This sheet is one layer of the fixed iron core in an outer-rotor motor with 30 magnets and 36 coils. Measured from the axis, the magnets' flat faces turn at 119.5 mm, and the core sits on a carrier of 88.95 mm radius with grooves for two 5 mm pins centred at 89 mm, at 25° and 205°. The coils are wound beforehand on closed formers, 22.4 mm long with a 9.7 mm wide opening, and pushed on from outside. The whole core is about 39 mm high and passes 135 N m; the field alternates at up to 50 Hz. About 54,000 sheets are needed a year.

An alternating field calls for thin insulated sheet: M270-35A, 0.35 mm, phosphated. With film and varnish each layer takes 0.36 mm, so 108 make 38.9 mm. At 54,000 a year a progressive die is right, and it punches pilots and notches before slots, bore and rim.

The formers come from outside, so the 36 teeth are straight, 9.5 mm wide and without tips. That leaves 0.1 mm of play on each flank. The rim is 237 mm across, for a 1 mm gap to the magnets. Teeth start 95 mm from the axis and are 23.5 mm long, so a former ends 1 mm inside the rim.

That leaves a yoke of about 6 mm. The two 5.1 mm pin notches cut 2.55 mm into it, so they lie behind a tooth, where there is iron to spare, and not behind a slot. Slot roots have 0.3 mm radii.

CAD program (build123d, mm):

```python
"""Stator lamination."""

import math
from build123d import *

GLUE_PLAY = 0.1
SLOTS = 36
STACK_OD = 237
STACK_ID = 178
SHEET_T = 0.35
TOOTH_W, TOOTH_ROOT, SLOT_R = 9.5, 95, 0.3
KEY_D = 5
KEY_ANGLES = (25, 205)
SLOT_PITCH = 360 / SLOTS
KEY_SEAT_D = KEY_D + GLUE_PLAY


def polar(r, angle):
    return r * math.cos(math.radians(angle)), r * math.sin(math.radians(angle))


def turned(x, y, angle):
    cos, sin = polar(1, angle)
    return x * cos - y * sin, x * sin + y * cos


KEY_AT = [polar(STACK_ID / 2, angle) for angle in KEY_ANGLES]


def slot_corners():
    """The slot on +X, between two straight teeth: (x, y, corner radius), open past the stack's rim."""
    side = [(*turned(x, TOOTH_W / 2, -SLOT_PITCH / 2), r) for x, r in ((TOOTH_ROOT, SLOT_R), (STACK_OD / 2 + 1, 0))]
    return [(TOOTH_ROOT / math.cos(math.radians(SLOT_PITCH / 2)), 0, 0), *side, *[(x, -y, r) for x, y, r in side[::-1]]]


def stack_outline():
    with BuildSketch() as slot:
        Polygon(*[p[:2] for p in slot_corners()], align=None)
        fillet([slot.vertices().sort_by_distance((x, y, 0))[0] for x, y, r in slot_corners() if r], SLOT_R)
    with BuildSketch() as sketch:
        Circle(STACK_OD / 2)
        Circle(STACK_ID / 2, mode=Mode.SUBTRACT)
        with PolarLocations(0, SLOTS):
            add(slot.sketch, mode=Mode.SUBTRACT)
    return sketch.sketch


with BuildPart() as sheet:
    extrude(stack_outline(), SHEET_T)
    with Locations(*KEY_AT):
        Hole(KEY_SEAT_D / 2)

result = sheet.part
```
